In each pole of an air circuit breaker one moving finger touches first and parts last, so that the arc burns on it and spares the main contacts. This part is the finger's contact face.

- It is brazed to a flat land on the copper finger, 5 wide and about 15 long, upright.
- It meets a flat pad, 14 wide and 11 high, whose middle lies level with the land's middle.
- At first touch the finger leans 5°, its top toward the pad. It stands upright when closed.
- Contact force: about 31 N.
- Duty: arcs of up to 50 kA, 10,000 operations in air.
- Three in a breaker, 9,000 a year.

Arc heat decides the material. Plain copper would melt and weld; tungsten-copper keeps a tungsten skeleton while its copper carries current and takes the braze. It is hard to machine, so the tip is pressed from powder to its final shape and sintered.

The tip is 5 wide, like the land, and 14 long, which covers the pad's 11. Its face is crowned by 0.6 over that length, a radius of about 41. As the finger straightens through 5°, the touching point rolls 41 × sin 5° = 3.6 mm, from above the middle to the middle. The arc therefore roughens one spot and the closed contact rests on another. A flat face would touch first on its edge.

The back is flat for brazing. The thickness is 2 in the middle and 1.4 at the ends. One constant section along the width suits a simple die.

CAD program (FreeCAD, mm):

```python
"""Arcing tip."""

import FreeCAD as App
import Part
from FreeCAD import Vector

FINGER_T = 5
TIP_T = 2

arc = Part.Arc(Vector(-0.6, -7, 0), Vector(0, 0, 0), Vector(-0.6, 7, 0)).toShape()
back = Part.makePolygon([
    Vector(-0.6, 7, 0),
    Vector(-TIP_T, 7, 0),
    Vector(-TIP_T, -7, 0),
    Vector(-0.6, -7, 0),
])
profile = Part.Face(Part.Wire([arc] + back.Edges))
tip = profile.extrude(Vector(0, 0, FINGER_T))

result = tip
Part.show(result)
```
